On a telescopic forklift mast, two hoses come down from a pulley and must be held by the innermost frame, well outside the others. Take the inner rail's front face and its outer side as datums. Two more rails lie alongside, 6 to 112 mm outboard, with their fronts flush, and the inner rail slides up past them. The hoses hang 265 outboard and 19.5 forward. Their twin clamp is 27 deep, has a base of 36 x 30, and is held by one M6 screw that goes in from the rear. Parts of the carriage pass 64 forward. The hoses pull up to 100 N. Each truck has one on either side, so 60 a year.

The arm has to be fixed to one rail and reach past two others that move against it. I cut it from 15 mm S355 plate, lying flat, and weld 38 mm of its rear edge to the inner rail's front face. Beyond that the edge steps forward by 8, which is the running gap to the other two rails.

At the end the plate moves out to 33 forward, so that the 27 mm clamp on its rear face puts the hoses at 19.5. An M6 thread, 10 deep, in that edge takes the clamp's screw. The furthest point is 61 forward, clear of the carriage.

Just past the weld the arm is 35 wide. There 100 N at 0.27 m makes 27 N m, and over 35 x 15²/6 that is about 20 MPa.

The model, in CadQuery:

```python
"""Hose outrigger, drawn for the left side.

x runs forward from the truck's rear, y to the left from its middle, z up from the plate's underside.
The inner rail's front face is at x = 1373.5 and its outer side at y = 142.
"""

from math import radians, tan
import cadquery as cq

RAIL_X = 1314
RAIL_D = 119
RAIL_FRONT = RAIL_X + RAIL_D / 2
STAGE = 56
OUTER_Y = 254
INNER_Y = OUTER_Y - 2 * STAGE
ROLLER_W = 23
SHOULDER = 7
HOSE_CLAMP = 27
SHEAVE_W = 22.5
PULLEY_W = 39
PULLEY_AT = (1295, 2895)
PULLEY_Y = 380
HOSE_R = 98
REEVE_Y = PULLEY_Y + SHOULDER + (ROLLER_W - SHEAVE_W + PULLEY_W) / 2  # between the two hoses on a pulley
SHELF_T = 15
PITCH = {3: 0.5, 4: 0.7, 5: 0.8, 6: 1, 8: 1.25, 10: 1.5, 12: 1.75, 16: 2, 20: 2.5, 22: 1.5}


def tapped(d, depth, point):
    """Blind thread along +x; the core hole goes three pitches deeper."""
    core_r = (d - PITCH[d]) / 2
    core_depth = depth + 3 * PITCH[d]
    return (
        cq.Workplane("XY", origin=point)
        .polyline([
            (0, 0),
            (0, d / 2),
            (depth, d / 2),
            (depth, core_r),
            (core_depth, core_r),
            (core_depth + core_r / tan(radians(59)), 0),
        ])
        .close()
        .revolve(360, (0, 0), (1, 0))
    )


x, y = PULLEY_AT[0] + HOSE_R + HOSE_CLAMP / 2, REEVE_Y

result = (
    cq.Workplane("XY")
    .polyline([
        (RAIL_FRONT, 100),
        (RAIL_FRONT + 40, 100),
        (x + 28, y - 40),
        (x + 28, y + 22),
        (x, y + 22),
        (x, y - 25),
        (RAIL_FRONT + 8, y - 90),
        (RAIL_FRONT + 8, INNER_Y - 4),
        (RAIL_FRONT, INNER_Y - 4),
    ])
    .close()
    .extrude(SHELF_T)
    .edges("|Z")
    .edges(">X and >Y")
    .fillet(10)
    .cut(tapped(6, 10, (x, y, SHELF_T / 2)))
)
```
